A drone carries its red and green side lights in two hollow legs, and each needs a window. Datum is the middle line of the leg's flat front face, at the height of the arm; heights run along the face. The opening to cover is 18.4 mm wide, from 8 above the datum to 99 below. Behind it is an LED strip 72 mm long, already coloured.

M3 threads wait at 13 up, 6.5 either side, and at 105 down on the middle line. The face is 23 to 25 mm wide, and the window may reach from 18 up to 117 down; above that the face slopes back. The leg will be recessed to suit your outline and thickness.

Expect sun, dust, and the odd stone from the rotor wash. It must come off for a lamp change. Quantity: 400 a year.

The strip gives the colour, so one window serves both sides. I use acrylic sheet, which passes the light and stands up to sun, in a dark tint. The face is flat, so the piece can be a plain laser-cut outline without a mould.

It runs from 17 above the datum to 115 below. A top at 18.5 would be 0.5 mm past the flat, so its edge would stand about 0.6 mm proud of the sloping leg, where a stone can catch it. At 17 the flat goes on for 1 mm above the window, and there is still 2.3 mm of acrylic above the upper holes. The width is 22 mm at the top, 23 near the arm and 21 at the foot, which follows the leg's face and leaves a rim of it at both sides. The window overlaps the opening by at least 1.4 mm at each side, so dust has no straight way in.

Thickness is 1.5 mm, so the recess costs the leg little of its wall. Three holes of 3.4 mm leave 0.2 mm round each M3 screw, so that the screws don't wedge the sheet. Beside the upper holes there is still 2.9 mm of acrylic to the edge. The corners are rounded, 2 mm at the top and 1 mm at the foot.

The model, in build123d:

```python
"""Leg lens."""

from functools import cache
from build123d import *

CLEAR = {2.5: 2.9, 3: 3.4, 4: 4.5}  # ISO 273 medium
LENS_T, LENS_SCREWS = 1.5, [(-6.5, 13), (6.5, 13), (0, -105)]
LENS_EDGE = [(10.5, -115, 1), (11.5, -20), (11, 17, 2)]  # half width, high; the leg's flat ends at 18
CUT = Mode.SUBTRACT


def shape(corners):
    """A face through corners (x, y) or (x, y, radius)."""
    if sum(a[0] * b[1] - b[0] * a[1] for a, b in zip(corners, [*corners[1:], corners[0]])) < 0:
        corners = corners[::-1]
    with BuildSketch() as sketch:
        Polygon(*[c[:2] for c in corners], align=None)
        for x, y, r in (c for c in corners if len(c) > 2):
            fillet(sketch.vertices().sort_by_distance((x, y, 0))[0], r)
    return sketch.sketch


def both_sides(half, axis=0):
    """Corners, followed by their mirror images in that coordinate."""
    return [*half, *[tuple(-v if i == axis else v for i, v in enumerate(c)) for c in reversed(half)]]


def prism(plane, outline, start, end, mode=Mode.ADD):
    """Extrudes an outline that lies in the plane from start to end along its normal."""
    face = shape(outline) if isinstance(outline, list) else outline
    extrude(plane.offset(start) * face, amount=end - start, dir=plane.z_dir, mode=mode)


def rods(points, way, d, length, mode=Mode.ADD):
    """Cylinders that start at the points and run that way."""
    add([Solid.make_cylinder(d / 2, length, Plane(p, z_dir=way)) for p in points], mode=mode)


def holes(points, way, d, depth):
    rods(points, way, d, depth, CUT)


def at_height(points, z):
    return [(x, y, z) for x, y in points]


def flat_plate(outline, thickness, bores=(), windows=()):
    """A sheet cut to an outline: bores are (points, diameter), windows are faces."""
    with BuildPart() as plate:
        prism(Plane.XY, outline, 0, thickness)
        for points, d in bores:
            holes(at_height(points, 0), (0, 0, 1), d, thickness)
        for window in windows:
            prism(Plane.XY, window, 0, thickness, CUT)
    return plate.part


LENS_OUTLINE = both_sides(LENS_EDGE)


@cache
def make_leg_lens():
    return flat_plate(LENS_OUTLINE, LENS_T, [(LENS_SCREWS, CLEAR[3])])


result = make_leg_lens()
```
